An indexing wheel needs a centre piece that joins its 9 mm disc to a keyless shaft bushing. Heights are from the disc's back face, positive forward; angles are from station 1.

- Disc bore 42 H7, entered from behind, with a 0.5 mm lead-in; hub front flush at +9.
- Four M4 screws from the front at radius 26.5, every 90° from 0°, reaching to −4.8.
- Dowel 3 m6 × 8 pressed in at radius 26.5, 315°, from −5 to +3.
- Bushing outer ring 21 mm, for a 21 H7 bore, 10 mm long, from −2 to +8, with 0.5 mm end chamfers. It must not slide backward. The inner ring's 24 mm flange starts at +9.3.
- An 8 mm shaft enters from behind.
- Room behind the disc: 70 mm diameter, 6 mm deep.
- Torque 0.6 N m; the bushing presses outward on its bore.
- Dry indoor air; 200 a year.

Steel C45 takes the bushing's pressure and holds M4 threads in a thin flange. The hub is turned with boss, shoulder and bore in one chucking, so the disc runs true to the shaft. Blackening is enough in dry air.

A 62 × 5 mm flange backs the disc and gives the screws their full 4.8 mm of thread. The boss is 0.02 mm under 42 mm for a sliding fit. The 21 H7 bore stops on a shelf, where the hole narrows to 18 mm: wide enough for the shaft, yet a stop for the outer ring. Around the bore, 10.5 mm of wall resists spreading.

The inside corners at the boss and the bore have 0.4 mm radii, which clear the 0.5 mm chamfers on the disc and bushing. The dowel hole is reamed to 2.99 mm for the press fit. The front has a shallow 32 mm recess.

The part in FreeCAD (millimetres):

```python
"""Hub. z = 0 is the flange's back, so the disc's back face lies at z = 5; +z is forward, and station 1 is on +x."""

import math
import FreeCAD as App
import Part
from FreeCAD import Vector

PLACES = 8
STEP = 360 / PLACES
APERTURES = (1.0, 1.2, 1.5, 2.1, 0.9, 4.5, 6.0)
STATIONS = len(APERTURES)
EDGE = 0.3
LEAD_IN = 0.5
DISC_T = 9
PORT_ANGLE = STATIONS * STEP
BOSS_D = 42  # H7/g6 in the disc
FIT_PLAY = 0.02
FLANGE_D = 62
FLANGE_T = 5
HUB_H = FLANGE_T + DISC_T
RECESS_D = 32
RECESS_H = 1
HUB_CLEAR_D = 18  # behind the bushing's seat
HUB_ROOT_R = 0.4
HUB_SCREW_R = 26.5
HUB_SCREWS = 4
DOWEL_D = 3
DOWEL_PRESS = 0.01
BUSH_D = 21
BUSH_L = 10
M4 = 4


def polar(radius, angle):
    return radius * math.cos(math.radians(angle)), radius * math.sin(math.radians(angle))


def circles(shape, d):
    """The circular edges of diameter d, from the lowest to the highest."""
    edges = [e for e in shape.Edges if isinstance(e.Curve, Part.Circle) and abs(2 * e.Curve.Radius - d) < 0.001]
    return sorted(edges, key=lambda e: e.CenterOfMass.z)


boss_d = BOSS_D - FIT_PLAY
hub = Part.makeCylinder(FLANGE_D / 2, FLANGE_T)
hub = hub.fuse(Part.makeCylinder(boss_d / 2, HUB_H)).removeSplitter()
for d, depth in ((RECESS_D, RECESS_H), (BUSH_D, RECESS_H + BUSH_L), (HUB_CLEAR_D, HUB_H)):
    hub = hub.cut(Part.makeCylinder(d / 2, depth, Vector(0, 0, HUB_H - depth)))
hub = hub.makeFillet(HUB_ROOT_R, [circles(hub, d)[0] for d in (boss_d, RECESS_D, BUSH_D)])
hub = hub.makeChamfer(LEAD_IN, [*circles(hub, FLANGE_D), *(circles(hub, d)[-1] for d in (boss_d, BUSH_D))])
hub = hub.makeChamfer(EDGE, [circles(hub, RECESS_D)[-1], circles(hub, HUB_CLEAR_D)[0]])
for i in range(HUB_SCREWS):
    x, y = polar(HUB_SCREW_R, i * 360 / HUB_SCREWS)
    hub = hub.cut(Part.makeCylinder(M4 / 2, FLANGE_T, Vector(x, y, 0)))
# Reamed for the dowel
x, y = polar(HUB_SCREW_R, PORT_ANGLE)
sink_r = DOWEL_D / 2 + EDGE
hub = hub.cut(Part.makeCylinder((DOWEL_D - DOWEL_PRESS) / 2, FLANGE_T, Vector(x, y, 0)))
hub = hub.cut(Part.makeCone(0, sink_r, sink_r, Vector(x, y, FLANGE_T - sink_r)))

result = hub
Part.show(result)
```
